Cooling air enters a drone's body through this panel at the front and is drawn out by two fans at the far end. Each fan has a 33 mm bore with an 18 mm hub in it. The inlet should have at least one and a half times the fans' free area, and no opening wider than 10 mm, to keep gravel out.

The panel stands between two plates, 48 mm apart and 224 mm wide, against two posts set 3 mm back from the plates' ends. Each post has an M3 thread at half the height, 107 mm from the middle. The panel carries only its own weight and the wind at 30 m/s. Yearly need: 60.

The fans' free area is 2 × π/4 × (33² - 18²) = 1,200 mm², so the inlet needs at least 1,800 mm². Eleven upright slots, 8 mm wide and 32 mm high with round ends, give 2,665 mm², or 2.2 times the fans.

The slots are 16 mm apart, which leaves 8 mm bars between them and 7.9 mm of laminate above and below. The row ends 84 mm from the middle, well short of the post screws at 107 mm.

The panel is routed from 3 mm phenolic laminate, so it finishes flush with the plates. Round slot ends suit the cutter. At 222 × 47.8 mm it drops between the plates with 0.1 mm to spare above and below.

CAD program (CadQuery, mm):

```python
"""Nose panel."""

import cadquery as cq

SIDES = (-1, 1)
CLEAR = {3: 3.4, 4: 4.5, 6: 6.6}
PLATE = 3
BAY_H = 48
POST_X = 107
PANEL_W = 222
VENT_W, VENT_H, VENT_PITCH, VENT_COUNT = 8, 32, 16, 11

PANEL_HOLES = [(s * POST_X, 0) for s in SIDES]

result = (
    cq.Workplane("XY")
    .rect(PANEL_W, BAY_H - 0.2)
    .extrude(PLATE)
    .edges("|Z")
    .fillet(1)
    .cut(
        cq.Workplane("XY")
        .rarray(VENT_PITCH, 1, VENT_COUNT, 1)
        .slot2D(VENT_H, VENT_W, 90)
        .extrude(PLATE)
    )
    .cut(
        cq.Workplane("XY")
        .pushPoints(PANEL_HOLES)
        .circle(CLEAR[3] / 2)
        .extrude(PLATE)
    )
)
```
